These are the jaws that grip an ISO30 tool holder by its groove, formed around a sprung steel insert 4 mm thick. Datum is the axis of the carrying disc, x outward, and the insert's mid-plane. The holder sits at x = 209: flange 50 mm, 60° groove, root 44.3 mm and 3.5 mm wide. It enters from outside, up to 1.5 mm too high or low, weighs 1.5 kg, and must be drawn home and released again by a straight pull. The insert has two separate arms, from x = 152 to 210, on leaves that let each jaw swing with about 0.05 mm per newton at x = 219; between the leaves 9 mm are free. The disc's rim is at 149 mm radius, its top 2 mm below datum; from 6 mm below datum the rim is at 150 mm. Neighbours follow every 30°. Dust, damp air, no grease; 7,200 a year.

The jaws slide dry on steel and must keep their size in damp air, so I mould them in acetal over the insert. They are 11 mm thick, which puts 3.5 mm over the steel.

A ridge with 30° flanks follows the pocket and carries the holder in its groove. It clears the root by 0.85 mm. Toward the tips its crest thins to 2 mm and less, so it finds the groove from 2 mm off. The hooks stand 18.8 mm from the centre line and bear on the root past its widest point, which draws the holder in. Each jaw is set 0.7 mm inward for grip. A 1.6 mm slit parts each hook from the pocket's wall.

A deep notch and a 1.2 mm split separate the jaws, so the steel bends and not the plastic. Only a thin hairpin between the leaves joins them, and it feeds both in the mould. The mould parts at mid-thickness, with 1° of draft. The hooks are thinned from above to 5.5 mm against sink.

The part in CadQuery (millimetres):

```python
"""Fork. Moulded over its core, parted at z = 0. The ridge carries the holder; the hooks press on the groove's root, past centre, and draw it home."""

import cadquery as cq
from math import radians, tan

DISC_D = 300
FORK_SCREW_R, FORK_DOWEL_R, FORK_HOLE_Y = 139, 127.5, 23
TOOL_R = 209
GROOVE_APEX_R, GROOVE_FLANK = 19.15, 30  # router's ISO30 holder: ISO 7388-1 flange 50, 60 degree groove, root 44.3, no drive slots
RIDGE_R, GRIP = 23, 0.7  # a seated holder, bearing on the hooks, spreads each prong by GRIP
FORK_T, DRAFT = 11, 1
FORK_SIDE, FORK_ROUNDS = [(142, 34), (212, 40.5), (223, 40.5), (234, 30), (231, 19)], (8, 8, 2)
THROAT = [(TOOL_R, RIDGE_R - GRIP), (216.5, RIDGE_R - GRIP), (217.5, 18.6), (227, 19.5), (236, 22.8)]
CREST_W, NOSE_R, TIP_R = (4.4, 4.4, 3, 2, 1), 2.5, 2  # the ridge narrows along the throat to find the groove
NOTCH_X, NOTCH_R, NOTCH_MOUTH = 162.5, 8, (192, 11.3)
SLIT, SLIT_W, SLIT_R = [(217, 19), (215, 34.5), (204, 33.6), (201.5, 31.5)], 1.6, 3.5  # its end curls away from the hook's spring
SPLIT_W = 1.2  # the notch runs on over the disc, so that the steel bends and not the plastic
LINK_X, LINK_W, LINK_T = 114, 7, 5  # a hairpin that feeds both prongs in the mould
HEAD_RELIEF, HEAD_RELIEF_SQ = (226.5, 34), 22  # the hooks are thinned from above against sink
SUPPORT, SUPPORT_D = (179.5, 28.3), 5  # left by the pins that hold the core in the mould
MARK, MARK_D, MARK_H = (208, 30.5), 4, 0.2  # ejector's mark
CORE_T, CORE_CORNER, CORE_SCREW_D, CORE_DOWEL_D, CORE_SLOT_L = 4, 2, 6.4, 5.05, 6
LEAF_X, LEAF_Y, LEAF_W = 100, 4.5, 5
CORE_SIDE = [(LEAF_X - 10, 22), (122, 31.5), (146, 31.5), (148.5, LEAF_Y + 2 * LEAF_W), (LEAF_X, LEAF_Y + 2 * LEAF_W),
             (LEAF_X, LEAF_Y + LEAF_W), (150.5, LEAF_Y + LEAF_W), (154, 13), (151.5, 31.5), (201, 36.5), (197, 27.5), (210.5, 30),
             (210.5, 24.5), (200, 23), (183, 14), (159.5, 10.5), (153.5, LEAF_Y), (LEAF_X, LEAF_Y)]
CORE_KEY, CORE_KEY_D = (165, 22), 5  # the plastic's two faces join through it


def pairs(xs, y):
    return [(x, side * y) for x in xs for side in (-1, 1)]


def both_sides(half):
    return [(x, -y) for x, y in half] + half[::-1]


FORK_SCREW_AT, FORK_DOWEL_AT = pairs([FORK_SCREW_R], FORK_HOLE_Y), pairs([FORK_DOWEL_R], FORK_HOLE_Y)


def make_fork_core():
    """Spring-tempered. One dowel places it; the other, in a slot, aims it."""
    outline = both_sides(CORE_SIDE)
    sketch = cq.Sketch().polygon(outline + outline[:1]).vertices().fillet(CORE_CORNER).reset()
    for points, d in ((FORK_SCREW_AT, CORE_SCREW_D), (FORK_DOWEL_AT[:1], CORE_DOWEL_D), (both_sides([CORE_KEY]), CORE_KEY_D)):
        sketch = sketch.push(points).circle(d / 2, mode="s").reset()
    sketch = sketch.push(FORK_DOWEL_AT[1:]).slot(CORE_SLOT_L - CORE_DOWEL_D, CORE_DOWEL_D, 90, mode="s").reset()
    return cq.Workplane("XY").placeSketch(sketch).extrude(CORE_T / 2, both=True)


half, flare = FORK_T / 2, 1 / tan(radians(GROOVE_FLANK))


def crest(z):
    return both_sides([(x, y + (z - w / 2) * flare) for (x, y), w in zip(THROAT, CREST_W)])


# one prong's upper half
side = [(FORK_SIDE[0][0], 0), (FORK_SIDE[-1][0], 0)] + FORK_SIDE[::-1]
throat = both_sides(THROAT)
pocket = (
    cq.Workplane("XY")
    .moveTo(TOOL_R, RIDGE_R - GRIP)
    .threePointArc((TOOL_R - RIDGE_R, -GRIP), (TOOL_R, -RIDGE_R - GRIP))
    .close()
)
notch = (
    cq.Workplane("XY")
    .polyline(both_sides([(NOTCH_X, NOTCH_R), NOTCH_MOUTH]))
    .threePointArc((NOTCH_X - NOTCH_R + 1, 0), (NOTCH_X, -NOTCH_R))
    .close()
)
profile = (
    cq.Sketch()
    .polygon(side + side[:1])
    .circle(DISC_D / 2, mode="s")
    .face(pocket.val(), mode="s")
    .polygon(throat + throat[:1], mode="s")
    .face(notch.val(), mode="s")
)
for corner, r in (*zip(FORK_SIDE[1:], FORK_ROUNDS), (FORK_SIDE[-1], TIP_R), (THROAT[2], NOSE_R)):
    profile = profile.vertices(cq.selectors.NearestToPointSelector((*corner, 0))).fillet(r).reset()
fork = cq.Workplane("XY").placeSketch(profile).extrude(half, taper=DRAFT)

# the ridge's flank, round the pocket and out along the hook
fork = fork.cut(
    cq.Workplane(obj=cq.Solid.makeCone(GROOVE_APEX_R, GROOVE_APEX_R + half * flare, half, cq.Vector(TOOL_R, -GRIP, 0)))
)
fork = fork.cut(
    cq.Workplane("XY")
    .polyline(crest(0)).close()
    .workplane(offset=half)
    .polyline(crest(half)).close()
    .loft(ruled=True)
)

slit = cq.Wire.makePolygon([cq.Vector(x, y, 0) for x, y in SLIT]).fillet(SLIT_R)
fork = fork.cut(cq.Workplane(obj=slit).toPending().offset2D(SLIT_W / 2).extrude(half, taper=-DRAFT))
fork = fork.cut(
    cq.Workplane(obj=cq.Solid.makeCone(SUPPORT_D / 2, SUPPORT_D / 2 + half * tan(radians(DRAFT)), half, cq.Vector(*SUPPORT, 0)))
)

fork = fork.mirror("XY", union=True)
fork = fork.mirror("XZ", union=True)

link_l = DISC_D / 2 + 3 - LINK_X
fork = fork.union(
    cq.Workplane("XY", origin=(LINK_X + link_l / 2, 0, 0))
    .placeSketch(cq.Sketch().rect(link_l, LINK_W).vertices().fillet(1.5).reset())
    .extrude(LINK_T, taper=DRAFT)
)
fork = fork.cut(
    cq.Workplane("XY", origin=(DISC_D / 2, 0, 0))
    .slot2D(2 * (DISC_D / 2 - LINK_X - LINK_W / 2) + SPLIT_W, SPLIT_W)
    .extrude(half, both=True, taper=-DRAFT)
)

relief = (
    cq.Sketch()
    .push(both_sides([HEAD_RELIEF]))
    .rect(HEAD_RELIEF_SQ, HEAD_RELIEF_SQ)
    .reset()
    .vertices()
    .fillet(TIP_R)
    .reset()
)
fork = fork.cut(cq.Workplane("XY").placeSketch(relief).extrude(half, taper=-45))
fork = fork.cut(
    cq.Workplane("XY", origin=(0, 0, -half))
    .pushPoints(both_sides([MARK]))
    .circle(MARK_D / 2)
    .extrude(MARK_H)
)
fork = fork.cut(make_fork_core())

result = fork
```
